Each end of a baby crib stands on two legs joined by a hollow yoke. You design the yoke's outer half.

Datum: middle of the end frame, z from the floor, y = 0 on the joint with the inner half, your side outwards. The legs are oval tubes, bore 35 x 25 mm, ending at x ±188.6, z 338 and leaning in 10.5°. They must come off by hand: a 6 mm snap button sits on the joint plane in each leg's inner edge, 32 mm below its end. The button's V-spring reaches 18.2 mm back across the leg. A slide passes over the yoke at z 425.5.

Four 4.2 mm tapping screws come through the inner half at x ±135, z 386 and 409, and reach 8 mm into yours. They hold the slide's track, so its load enters the yoke there. Two 4 mm blind rivets from below, at x ±107 and 4 mm out from the joint, hold the halves together: each passes through your lower wall and a tab of the inner half that laps inside it. You may stand out 21 mm.

The yoke carries 320 N: 120 N up to 75 mm off centre, and 200 N up to 308 mm to the same side. We need 100,000 a year.

The load is small for a box this deep. With 120 N at 75 mm and 200 N at 308 mm off centre, one leg takes about 350 N. At the screws, 54 mm inboard, that bends the 47 x 30 mm yoke with about 5 MPa, so plain PP is enough.

At 100,000 a year it is injection moulded, drawn outwards from the joint plane with 1° of draft. The wall is 2.5 mm, with four thin cross ribs. The top is flat at z 425, which leaves 0.5 mm under the slide.

Half a spigot for each leg runs 42 mm into the tube with 0.2 mm of clearance a side. The snap button's hole is split between the halves, so the button is laid in before closing; a small rib stands behind it. Four bosses with tapered pilot holes of 3.5 to 3.2 mm take the tapping screws. The outer edges are rounded to 9 mm. The two rivet holes are drilled after moulding.

The part in FreeCAD (millimetres):

```python
"""Yoke shell."""

from math import cos, radians, sin, tan
import FreeCAD as App
import Part
from FreeCAD import Vector

WALL, DRAFT, FIT = 2.5, 1, 0.2
SLOPE = tan(radians(DRAFT))
RIVET_HOLE = 4.2
SNAP_HOLE = 6.4
SNAP_SPAN = 18.2
LEG_W, LEG_D, LEG_R, TUBE_WALL = 38, 28, 11, 1.5
LEG_X, LEG_Z, LEG_L, SPLAY = 242, 50, 293, 10.5
LEG_SNAP = LEG_L - 32
PLUG = (LEG_W - 2 * (TUBE_WALL + FIT), LEG_D - 2 * (TUBE_WALL + FIT), LEG_R - TUBE_WALL - FIT)
PLUG_L = 42
PLUG_WALL = 2.8
YOKE_TOP, YOKE_UNDER, YOKE_W, YOKE_D, YOKE_EDGE, YOKE_RADII = 425, 378, 40, 30, 9, (95, 48)
YOKE_RIVET_X = 107
YOKE_RIVET_Y = -4
TRACK_SCREWS = [(x, z) for x in (135, -135) for z in (386, 409)]
X, Y, Z = Vector(1, 0, 0), Vector(0, 1, 0), Vector(0, 0, 1)


def location(x, y, z, axis=Z, angle=0):
    return App.Placement(Vector(x, y, z), App.Rotation(axis, angle))


TURN = location(0, 0, 0, Z, 180)
LEG = location(LEG_X, 0, LEG_Z, Y, -SPLAY)
YOKE_ENDS = [side * LEG * location(0, 0, LEG_L) for side in (location(0, 0, 0), TURN)]


def drafted(w, h, r, top):
    """A rounded plug for a mould that parts on its x axis, from top down to -PLUG_L."""
    x = w / 2 - h / 2 * SLOPE
    points = [(w / 2, 0), (x, h / 2), (-x, h / 2), (-w / 2, 0), (-x, -h / 2), (x, -h / 2), (w / 2, 0)]
    outline = Part.makePolygon([Vector(px, py, -PLUG_L) for px, py in points])
    plug = Part.Face(outline).extrude(Vector(0, 0, top + PLUG_L))
    corners = [e for e in plug.Edges if e.BoundBox.ZLength > 1 and abs(e.CenterOfMass.y) > 1]
    return plug.makeFillet(r, corners)


def shrunk(size, wall):
    return size[0] - 2 * wall, size[1] - 2 * wall, max(size[2] - wall, 1)


def pierced(blank, places, d=RIVET_HOLE):
    """Holes through the near wall; each place has z pointing out of it."""
    for place in places:
        hole = Part.makeCylinder(d / 2, 12, Vector(0, 0, -6))
        hole.Placement = place
        blank = blank.cut(hole)
    return blank


LEG_SNAP_AT = location(-LEG_W / 2, 0, LEG_SNAP, Y, -90)
LEG_BUTTON = LEG_SNAP_AT * location(0, 0, -TUBE_WALL - FIT - PLUG_WALL - 0.15)
YOKE_BUTTONS = [side * LEG * LEG_BUTTON for side in (location(0, 0, 0), TURN)]


def mirrored(shape, normal=X):
    """The shape and its mirror image in one."""
    return shape.fuse(shape.mirror(Vector(0, 0, 0), normal)).removeSplitter()


def corner(sections, lean=0):
    """A drafted block from x = 0 to a side that leans inwards, round at its upper corner.

    Each of the two sections has its y, the x and z of its foot, its top and its radius.
    """
    turn = 90 - lean
    rims = []
    for y, x, low, top, r in sections:
        reach = r * tan(radians(turn / 2))
        x_top = x - (top - low) * tan(radians(lean))
        rims.append([
            Vector(x_top - reach, y, top - r),  # centre of the round
            Vector(x_top - reach, y, top),
            Vector(0, y, top),
            Vector(0, y, low),
            Vector(x, y, low),
            Vector(x_top + reach * sin(radians(lean)), y, top - reach * cos(radians(lean))),
        ])
    near, far = rims
    faces = [Part.Face(Part.makePolygon(rim + rim[:1])) for rim in rims]
    for i in range(len(near)):
        a, b, c, d = near[i - 1], near[i], far[i], far[i - 1]
        faces.append(Part.Face(Part.makePolygon([a, b, c, d, a])))
    core = Part.makeSolid(Part.makeShell(faces))
    spoke = Part.Face(Part.makePolygon([near[0], near[1], far[1], far[0], near[0]]))
    return core.fuse(spoke.revolve(near[0], Y, turn))


def arch(way, z, radius, wall, start, end):
    """The outer (way 1) or inner (way -1) block of the yoke, moved into its wall.

    It reaches from y = start to y = end, and has its nominal size at y = 0.
    """
    sections = []
    for y in (start, end):
        inset = wall - y * SLOPE
        foot = YOKE_ENDS[0].multVec(Vector(way * (YOKE_W / 2 - inset), 0, 10 * way - 30))
        sections.append((y, foot.x, foot.z, z - way * inset, radius - way * inset))
    return mirrored(corner(sections, SPLAY))


def yoke_body(wall):
    """The half of the yoke on the side of -y, less a wall all round."""
    depth = YOKE_D / 2 - wall
    body = arch(1, YOKE_TOP, YOKE_RADII[0], wall, 0, -depth)
    # the opening is widest at the face of the yoke and narrows towards +y
    opening = arch(-1, YOKE_UNDER, YOKE_RADII[1], wall, -depth - 1, 1)
    body = body.cut(opening).removeSplitter()
    front = min(body.Faces, key=lambda face: face.CenterOfMass.y)
    lowest = min(edge.CenterOfMass.z for edge in front.Edges)
    rims = [edge for edge in front.Edges if edge.CenterOfMass.z > lowest + 0.01]
    body = body.makeFillet(YOKE_EDGE - wall, rims)
    for end, splay in zip(YOKE_ENDS, (-SPLAY, SPLAY)):
        below = Part.makeBox(60, 60, 60, Vector(-30, -30, -60))
        foot = App.Placement(end.Base, App.Rotation(Y, splay))
        below.Placement = foot * location(0, 0, 1.2 * wall, X, -DRAFT)
        body = body.cut(below)
    return body


def yoke_half():
    """What both halves share: the wall, half a spigot for each leg, and ribs."""
    room = yoke_body(WALL)
    wide = 1.8 / 2
    narrow = wide - YOKE_D * tan(radians(DRAFT / 2))
    for x in (-84, -28, 28, 84):
        points = [
            (x - wide, -YOKE_D / 2),
            (x + wide, -YOKE_D / 2),
            (x + narrow, YOKE_D / 2),
            (x - narrow, YOKE_D / 2),
            (x - wide, -YOKE_D / 2),
        ]
        outline = Part.makePolygon([Vector(px, py, YOKE_UNDER - 30) for px, py in points])
        room = room.cut(Part.Face(outline).extrude(Vector(0, 0, 100)))

    half = yoke_body(0)
    for end in YOKE_ENDS:  # spigots
        spigot = drafted(*PLUG, 2)
        spigot.Placement = end
        hollow = drafted(*shrunk(PLUG, PLUG_WALL), 5)
        hollow.Placement = end
        half = half.fuse(spigot).removeSplitter().cut(hollow)
    half = half.cut(room)

    start = -PLUG[1] / 2 + 2
    sections = []
    for y in (start, start + PLUG[1] / 2):
        inset = (y - start) * tan(radians(0.6))
        sections.append((y, 2.3 / 2 - inset, 0, 18 / 2 - inset, 0.5 - inset))
    for button, splay in zip(YOKE_BUTTONS, (-SPLAY, SPLAY)):  # the rib behind each snap button
        rib = mirrored(mirrored(corner(sections)), Z)
        origin = button.multVec(Vector(0, 0, -SNAP_SPAN - 1.1))
        rib.Placement = App.Placement(origin, App.Rotation(Y, splay))
        half = half.fuse(rib).removeSplitter()

    half = half.cut(Part.makeBox(600, 50, 1000, Vector(-300, 0, -500)))
    return pierced(half, YOKE_BUTTONS, SNAP_HOLE)


YOKE_RIVETS = [
    location(x, YOKE_RIVET_Y, YOKE_UNDER - YOKE_RIVET_Y * SLOPE, X, 180 - DRAFT)
    for x in (YOKE_RIVET_X, -YOKE_RIVET_X)
]

shell = yoke_half()
for x, z in TRACK_SCREWS:  # bosses
    at, inward = Vector(x, 0, z), Vector(0, -1, 0)
    boss = Part.makeCone(4.2, 4.4, YOKE_D / 2 - WALL / 2, at, inward)
    bore = Part.makeCone(1.75, 1.6, YOKE_D / 2 - WALL, at, inward)
    shell = shell.fuse(boss).removeSplitter().cut(bore)

result = pierced(shell, YOKE_RIVETS).removeSplitter()
Part.show(result)
```
